- Lifts one end of a strip that carries a pallet. Number needed: 1,200 a year, four per shuttle.
- Datum: the ram's vertical axis and the lane rail's top; mm.
- A crank roller, Ø40 × 21, lifts it from inside the shuttle. The roller lies from 2 to 23 inward of the axis, and its pin ends 0.3 beyond the axis. Its centre rises from 33.5 to 78.5 and wanders sideways, at most 14 to one side and 19.2 to the other.
- Guide: a PTFE-lined bush, bore 60, from 98 to 138.
- Strip: underside at 139 when down, held by M8 screws 15 to either side of the axis, each tightened on an Ø11 sleeve that stands on the ram and leaves the strip 0.4 of play. It sags under load and must not tilt the ram.
- Nothing may hang below 7.
- Load: up to 4.9 kN, upward from the roller.

The roller's whole tread must bear, even 19.2 mm off the axis. There a Ø60 ram still reaches 23.0 inward, just to the roller's inner end. So 60 mm is the least that will do, and it fits the bush.

I turn it from 42CrMo4, 132 high, and mill a slot across it, open toward the crank. The slot is 40.2 high for the Ø40 roller, and its floor lies 1.5 beyond the axis, clear of the pin. It is induction hardened, since the roller runs on it, and the outside is ground to 59.95 for the lining.

A strip bolted flat on top would tilt the ram as it sags. I mill the top down by 1 mm and leave a ridge 6 wide, 12.5 inward of the axis. That is right over the middle of the roller's width, so the load does not tip the ram inward or outward. The guide's bush takes the tipping that the roller's sideways path adds. Two M8 threads beside it take the strip's screws, whose sleeves leave it free to rock on the ridge.

The part in CadQuery (millimetres):

```python
"""Ram. z = 0 is its lower end, 7 above the lane rail's top, and +y points inward."""

import cadquery as cq

TOP = 150
STRIP_T = 10
FACING_T = 1
STRIP_LOW = TOP - FACING_T - STRIP_T
RAM_Y, RAM_SCREW = 404, 15
ROCKER = (6, 1)
PLATE = 15
BASE = 7
END_IN = 338
END_OUT = END_IN + PLATE
ROLLER = (17, 40, 21)
BOSS = 1
SEAT_LIP = 2
LIFT_THROW = 22.5
CRANK_Z = 56
CRANK_WEB = 14
LIFT_BOSS = (26, 11)  # it carries a lift roller so far into its ram that the whole tread bears
LIFT_SEAT = END_OUT + SEAT_LIP  # outer face of a lift crank's bearing
SLOT_H = ROLLER[1] + 0.2
RAM_D = 60
RAM_SLOT_FLOOR = -1.5
RAM_FIT, RAM_TOP = RAM_D - 0.05, STRIP_LOW - ROCKER[1]  # f7
ROCKER_AT = RAM_Y - (LIFT_SEAT + BOSS + CRANK_WEB + LIFT_BOSS[1] + ROLLER[2] / 2)  # right over the roller


def ram_blank():
    return (
        cq.Workplane("XY")
        .circle(RAM_FIT / 2)
        .extrude(STRIP_LOW - BASE)
        .faces("<Z").edges().chamfer(1)
        .faces(">Z").edges().chamfer(ROCKER[1] + 1)
    )


slot = CRANK_Z - LIFT_THROW - BASE
roller_slot = cq.Workplane("XY", origin=(0, RAM_SLOT_FLOOR, slot)).box(
    2 * RAM_D, RAM_D - RAM_SLOT_FLOOR, SLOT_H, centered=(True, False, True)
)
beside_rocker = (
    cq.Workplane("XY", origin=(0, ROCKER_AT, RAM_TOP - BASE))
    .pushPoints([(0, e * (ROCKER[0] + RAM_D) / 2) for e in (1, -1)])
    .rect(2 * RAM_D, RAM_D)
    .extrude(ROCKER[1])
)
screw_holes = (
    cq.Workplane("XY", origin=(0, 0, RAM_TOP - BASE))
    .pushPoints([(i * RAM_SCREW, 0) for i in (1, -1)])
    .circle(8 / 2)
    .extrude(-19)
)

result = ram_blank().cut(roller_slot).cut(beside_rocker).cut(screw_holes)
```
